- Threaded half of a two-part clamp that lets a surgeon reposition a microscope's hand grip. A second half closes against it.
- It joins a fixed 12 mm rod and a movable 10 mm bow. Both are stainless steel and parallel, 65 mm apart.
- A hand lever with an M6 stud draws the halves together. The stud crosses the plane of the rods at a right angle, 28 mm from the 12 mm rod. The lever is 55 mm long.
- The grip's handle hangs 54 mm outboard of the 12 mm rod and 34 mm in front of it, so 64 mm from its axis. It is steered with up to 50 N. A harder knock may turn it.
- A ball knob on the rod's end, 16.5 mm from the clamp's centre line, keeps the clamp captive.
- Touched, draped and wiped daily.
- 300 a year: two in each microscope.

Steering puts 50 × 0.064 = 3.2 N·m on the 12 mm rod. With a friction of 0.2, the halves must press on it with 3.2 / (0.2 × 0.012) = 1.3 kN. The stud is nearer to this rod than to the bow, so 57% of its force lands there. It needs about 2.3 kN, which takes roughly 50 N at the lever.

The half is 94 mm long and tapers from 32 to 22 mm in diameter, thick at the loaded rod and slim at the bow. Investment casting in A356 gives the rounded shape and both grooves without milling; only the thread is cut afterwards. Half the width at the rod is 16 mm, just inside the ball knob.

The parting face lies 0.5 mm back from the rods' centre plane. The two halves therefore keep a 1 mm gap and always grip the rods before they touch each other.

A 16 mm boss gives the M6 thread 15.5 mm of length. The stud fills 11.5 mm of it, enough for aluminium that is clamped and released often.

Left sharp, the boss's rim and the outer edges of the parting face could tear a glove or the drape. The wax mould rounds them by 0.5 mm. The outline's own corners are rounded too, so the radius runs on round the half and stops only at the grooves. Their mouths stay sharp, but the rods fill them.

The model, in CadQuery:

```python
"""Grip clamp."""

import cadquery as cq

GRIP_ROD_X = 138
BOW_X = 203
GRIP_ROD_D = 12
BOW_D = 10
CLAMP_GAP = 1
CLAMP_PAD = 16
CLAMP_SCREW_X = 166
CLAMP_SCREW_D = 6  # tapped, at the major diameter
CLAMP_GROOVES = [(GRIP_ROD_X, GRIP_ROD_D), (BOW_X, BOW_D)]


def clamp_casting():
    """Half of the clamp, cut off 0.5 above the rods' centre plane, which is z = 0. The rod's groove lies at x = 138 and the bow's at x = 203; both run along y."""
    profile = cq.Sketch().polygon(
        [(122, 0), (122, 16), (150, 16), (205, 11), (216, 11), (216, 0), (122, 0)]
    )
    for x, y, r in [(122, 16, 2), (150, 16, 6), (205, 11, 6), (216, 11, 1.5)]:
        corner = cq.selectors.NearestToPointSelector((x, y, 0))
        profile = profile.reset().vertices(corner).fillet(r)
    profile.reset()

    body = cq.Workplane("XY").placeSketch(profile).revolve(360, (0, 0, 0), (1, 0, 0))
    boss = cq.Workplane("XY").center(CLAMP_SCREW_X, 0).circle(8).extrude(CLAMP_PAD)
    upper = (
        cq.Workplane("XY")
        .workplane(offset=CLAMP_GAP / 2)
        .center(169, 0)
        .rect(120, 50)
        .extrude(30)
    )
    casting = body.union(boss).intersect(upper)

    # the parting's outer edge and the boss's rim, which gloves and drape touch
    casting = casting.faces("|Z").edges().fillet(0.5)

    for x, d in CLAMP_GROOVES:
        casting = casting.cut(
            cq.Workplane("XZ").center(x, 0).circle(d / 2).extrude(20, both=True)
        )
    return casting


result = (
    clamp_casting()
    .faces(">Z")
    .workplane(centerOption="CenterOfMass")
    .hole(CLAMP_SCREW_D)
)
```
